A training gun shows students how spot welding works, without current. This is its moving electrode, which should look like a real one. Sizes in mm from the jaw's pivot pin, x forwards, y up, with the gun shut.

- Jaw: a steel finger 10 wide, its flat underside at y = 1.4, ending at x = 27. It has M3 threads at x = 15 and 23, open from below.
- Fixed tip: a pin on x = 154, with a flat top 3 across at y = -9.6 and a cone that falls by 20 degrees from its edge.
- The electrode must land squarely on the near side of that cone.
- A sheet edge turned up by 25 must fit beneath it, 25 to 50 behind the tip.
- Tip force: 10 N.
- 2000 a year.

A real electrode is copper. Cast copper is soft and needs a mould, so even at 2000 a year I bend it cold from 7 mm hard-drawn rod.

Three bends take the rod forwards from the jaw, up at 65 degrees, level at y = 35, and down again 20 degrees off the vertical. The end face then has the slope of the tip's cone, and touches it along a line. The arch leaves at least 33 mm above the fixed tip where the sheet's edge stands. The bend radii are 10, 26 and 46 mm.

A round rod would rock under the flat finger, so the root is hammered flat over 18 mm, to 2.8 x 13.7 mm. That keeps the rod's cross-section and gives room for two 3.4 mm holes.

The flat is the weak place. At the front hole, 10 N on a 130 mm lever bends a section of 10.3 x 2.8 mm, which makes 96 MPa. Hard-drawn copper bears about 250.

CAD program (CadQuery, mm):

```python
"""Hook electrode. Hard-drawn rod, bent cold: 10 N at the tip stress its flat by 100 of 250 MPa.

The jaw's pivot pin stands at x = 98, y = 10.
"""

import math
import cadquery as cq

CLEAR = {3: 3.4, 4: 4.5, 5: 5.5, 6: 6.6, 10: 11}

GUN_FLOOR = -22
ELECTRODE_X = 252
ELECTRODE_Z = 14
ELECTRODE_LENGTH = 20
ELECTRODE_LIFT = 2.4
TIP_D, TIP_LEAN = 3, 20  # the hook comes down aslant, and the fixed tip's cone is as steep
HOOK_D, HOOK_START, HOOK_RISE, HOOK_KNEE, HOOK_SLOPE, HOOK_BENDS = 7, (108, 10), 45, 152, 65, (10, 26, 46)  # with the gun shut
HOOK_FLAT, HOOK_FLAT_T, HOOK_FLAT_WIDTH, HOOK_RUNOUT = 18, 0.4 * HOOK_D, 1.96 * HOOK_D, 1.2 * HOOK_D  # its root is hammered flat, and screwed under the finger
HOOK_SCREWS, FINGER_FACE = [(x, ELECTRODE_Z) for x in (113, 121)], HOOK_START[1] + HOOK_FLAT_T / 2


def hook_corners():
    (x, y), (reach, low) = HOOK_START, (ELECTRODE_X - TIP_D / 2, GUN_FLOOR + ELECTRODE_LIFT + ELECTRODE_LENGTH)
    climb, fall = (HOOK_RISE - y) / math.tan(math.radians(HOOK_SLOPE)), (HOOK_RISE - low) * math.tan(math.radians(TIP_LEAN))
    return [(x, y), (HOOK_KNEE, y), (HOOK_KNEE + climb, HOOK_RISE), (reach - fall, HOOK_RISE), (reach, low)]


def hook_path(start, points, bends):
    """The rod's centre line from start through the corners, each rounded by its bend."""
    path = cq.Workplane("XY").moveTo(*start)
    corners = [cq.Vector(x, y, 0) for x, y in points]
    for before, at, after, radius in zip(corners, corners[1:], corners[2:], bends):
        into, out = (at - before).normalized(), (after - at).normalized()
        setback = radius * math.tan(into.getAngle(out) / 2)
        begin, end = at - into * setback, at + out * setback
        path = path.lineTo(begin.x, begin.y).tangentArcPoint((end.x, end.y), relative=False)
    return path.lineTo(*points[-1]).wire()


points, root = hook_corners(), cq.Plane((*HOOK_START, 0), (0, 1, 0), (1, 0, 0))
shank = HOOK_FLAT + HOOK_RUNOUT
path = hook_path((HOOK_START[0] + shank, HOOK_START[1]), points, HOOK_BENDS)
rod = cq.Workplane(root).workplane(offset=shank).circle(HOOK_D / 2).sweep(path)

r, q = HOOK_D / 2, HOOK_D / 2 * math.sqrt(0.5)
flat = (
    cq.Workplane(root)
    .rect(HOOK_FLAT_T, HOOK_FLAT_WIDTH)
    .workplane(offset=HOOK_FLAT)
    .rect(HOOK_FLAT_T, HOOK_FLAT_WIDTH)
    .workplane(offset=HOOK_RUNOUT)
    .moveTo(-q, -q)
    .threePointArc((0, -r), (q, -q))
    .threePointArc((r, 0), (q, q))
    .threePointArc((0, r), (-q, q))
    .threePointArc((-r, 0), (-q, -q))
    .close()
    .loft(ruled=True)
)

result = (
    rod.union(flat)
    .copyWorkplane(cq.Workplane("ZX", origin=(0, FINGER_FACE, 0)))
    .pushPoints([(0, x) for x, _ in HOOK_SCREWS])
    .hole(CLEAR[3], HOOK_FLAT_T)
)
```
